Rubber bellows cover a robot's lower link from end to end. Where two of them meet, a rigid ring inside must hold both cuffs round and fix them to the link. Datum: the ring's centre, with the cross axis running from side to side of the robot.

- Cuffs: two, side by side, each 7.9 mm long and 258 mm in bore. One 15 mm band clamps both from outside.
- Link: two aluminium plates whose outer faces are 50.7 mm either side of the centre. Each has an M6 thread on the cross axis.
- The ring's plane is tilted 37° about the cross axis from the link's square section.
- In that tilted position the link's corners reach out to 116 mm from the centre.
- Hoses and cables pass through between link and ring.
- Load: the clamp's squeeze and the pull of the rubber.
- 50 a year.

Two cuffs need 15.8 mm of seat, so the hoop is cut from 15.88 mm aluminium plate and serves both without any machining of its width. The laser makes the whole outline.

The outside is 258 mm, to suit the cuffs. A 7 mm rim leaves a 122 mm inner radius, about 6 mm clear of the link's corners. Two arms, 18 mm wide, run inward along the cross axis to the plates, with 8 mm fillets where they join the rim. The rest stays open for hoses.

The screws run lengthwise through the arms. They lie on the tilt axis, so the 37° needs no angled face. Drilling an 11 mm counterbore 48.3 mm deep from the rim leaves 30 mm under the screw's head, so an M6 × 40 screw reaches 10 mm into the plate.

The model, in CadQuery:

```python
"""Middle hoop."""

import cadquery as cq

PLATE = 12.7
THICK = 15.88
CLEAR = {3: 3.4, 4: 4.5, 5: 5.5, 6: 6.6, 8: 9, 10: 11, 16: 17.5}
CHEEK_Y = 38
CHEEK_OUT = CHEEK_Y + PLATE
RUBBER = 2
HOOP_RINGS = [(-29, 784, 37, 137), (-104, 965, 63, 131), (-206, 1091, 40, 123)]
HOOP_WALL, HOOP_ARM, HOOP_GRIP = 7, 18, 30


ring = HOOP_RINGS[1]

radius = ring[3] - RUBBER
part = (
    cq.Workplane("XY")
    .circle(radius)
    .circle(radius - HOOP_WALL)
    .extrude(THICK / 2, both=True)
    .union(cq.Workplane("XY").box(HOOP_ARM, 2 * radius - HOOP_WALL, THICK))
    .cut(cq.Workplane("XY").box(2 * HOOP_ARM, 2 * CHEEK_OUT, THICK))
)
part = (
    part.edges("|Z")
    .filter(lambda e: abs(abs(e.Center().x) - HOOP_ARM / 2) < 0.01 and abs(e.Center().y) > CHEEK_OUT + 1)
    .fillet(8)
)

ends = [cq.Workplane("ZX", origin=(0, radius, 0)), cq.Workplane("XZ", origin=(0, -radius, 0))]
for end in ends:
    part = part.copyWorkplane(end).cboreHole(CLEAR[6], 11, radius - CHEEK_OUT - HOOP_GRIP, depth=radius)

result = part
```
